Design the ring piston of a rod brake: a spring shuts it, air opens it. It works in an MRI scanner, and no grease may reach the rod. Four a year.

Stations in mm along the rod, from the cylinder's nose:
- Spring: 9.6 mm outside, 9.3 N/mm, 17 mm free, seated at 1.5. It pushes rearward.
- Cap: 10 mm bore, end face at 15.4. The piston stops there when open, 0.4 mm forward of first touch.
- Collet: jaw tips 5.8 mm across at 12, widening rearward at 8 degrees a side. Press only near the tips. Behind them a 7.2 mm stem carries its own seal, centred at 21, for a 7.3 mm bore. The jaws are shut 0.9 mm after first touch.
- Head: 17 mm bore from 17.1, wider forward of that, closed at 24.3. A 3 mm air port enters at 22.7.

It must open below 5 bar. The O-rings have 1 mm cord and a dry PTFE coat.

I turn the piston from acetal, which slides dry, with flange, groove, bore and cone in one chucking so they stay concentric.

The air works on pi/4 x (17² - 7.3²) = 185 mm2. Open, the spring is squeezed 7.4 mm and pushes 69 N; with about 5 N of seal drag the piston lifts at 4 bar.

- The front sleeve, 9.7 mm, enters the cap and takes the spring on its end at 11.5.
- The flange starts at 15.8, which leaves 0.4 mm to the cap at first touch. From shut to open the piston moves 1.3 mm.
- The cone is only 1.2 mm long, so it bears on the jaw tips. A 45 degree funnel behind it leads them in.
- The 16.9 mm land carries the O-ring, squeezed 12%, and ends at 19.6. With the jaws shut it is still 0.7 mm short of the air port.
- Past the port there is only a 13 mm hub, which leaves the air a 2 mm gap.

The part in build123d (millimetres):

```python
"""Brake piston. The spring drives its cone on to the collet with 52 N net, and the collet's lining then holds the rod against 90 N; the load on the rod is 12.

Its 185 mm2 lift it off at 4 bar, against 69 N of spring and 5 N of ring drag; 6.9 bar gives 128 N. Cone and rings run dry, so no grease can reach the rod.
It is drawn where it first touches the open collet, 0.9 short of where the jaws have bent shut"""

import math
from build123d import *

LEAD_IN = 0.3
CAP_L = 15.4
BRAKE_BORE, BRAKE_PISTON_D, BRAKE_SLEEVE_D, BRAKE_STROKE = 17, 16.9, 9.7, 0.4
BRAKE_PISTON_AT, BRAKE_CONE_END, BRAKE_PISTON_END = 11.5, 12.7, 22.5  # the cone bears on the jaws' tips, far from their roots
BRAKE_LAND_END, BRAKE_HUB_D = 19.6, 13  # only the hub passes the air port, with a gap of 2 round it; the land stops 0.7 short of the port with the jaws shut, and leaves it open even with the lining worn out, when the hub meets the head at 24.3
COLLET_AT = 12
COLLET_TIP_D = 5.8
COLLET_ANGLE = 8
COLLET_STEM_BORE = 7.3
GLAND_W = 1.4
GLAND_DEPTH = 0.88
OUTER_RING_AT = 18.2
OUTER_GLAND_D = BRAKE_BORE - 2 * GLAND_DEPTH


def half_section(outline):
    """The face in XZ inside a list of (diameter, z)."""
    with BuildSketch(Plane.XZ) as section:
        with BuildLine():
            Polyline(*[(d / 2, z) for d, z in outline], close=True)
        make_face()
    return section.sketch


def turned(outside, inside=None):
    """The half section between two outlines that both rise in z."""
    return half_section(outside + (inside or [(0, outside[0][1]), (0, outside[-1][1])])[::-1])


def cone_d(station):
    return COLLET_TIP_D + 2 * (station - COLLET_AT) * math.tan(math.radians(COLLET_ANGLE))


BRAKE_FLANGE_AT = CAP_L + BRAKE_STROKE
BRAKE_PISTON_OUTSIDE = [(BRAKE_SLEEVE_D, BRAKE_PISTON_AT), (BRAKE_SLEEVE_D, BRAKE_FLANGE_AT), (BRAKE_PISTON_D, BRAKE_FLANGE_AT),
                        (BRAKE_PISTON_D, BRAKE_LAND_END - LEAD_IN), (BRAKE_PISTON_D - 2 * LEAD_IN, BRAKE_LAND_END), (BRAKE_HUB_D, BRAKE_LAND_END),
                        (BRAKE_HUB_D, BRAKE_PISTON_END - LEAD_IN), (BRAKE_HUB_D - 2 * LEAD_IN, BRAKE_PISTON_END)]
BRAKE_FUNNEL_END = BRAKE_CONE_END + (COLLET_STEM_BORE - cone_d(BRAKE_CONE_END)) / 2  # at 45 degrees; it leads the jaws' tips into the cone
BRAKE_PISTON_INSIDE = [(cone_d(BRAKE_PISTON_AT), BRAKE_PISTON_AT), (cone_d(BRAKE_CONE_END), BRAKE_CONE_END), (COLLET_STEM_BORE, BRAKE_FUNNEL_END),
                       (COLLET_STEM_BORE, BRAKE_PISTON_END - LEAD_IN), (COLLET_STEM_BORE + 2 * LEAD_IN, BRAKE_PISTON_END)]


def groove(inner, outer, z, width):
    """The half section of a turned groove from z upward."""
    return half_section([(inner, z), (outer, z), (outer, z + width), (inner, z + width)])


with BuildPart() as piston:
    revolve(turned(BRAKE_PISTON_OUTSIDE, BRAKE_PISTON_INSIDE), Axis.Z)
    revolve(groove(OUTER_GLAND_D, BRAKE_BORE, OUTER_RING_AT - GLAND_W / 2, GLAND_W), Axis.Z, mode=Mode.SUBTRACT)

result = piston.part
```
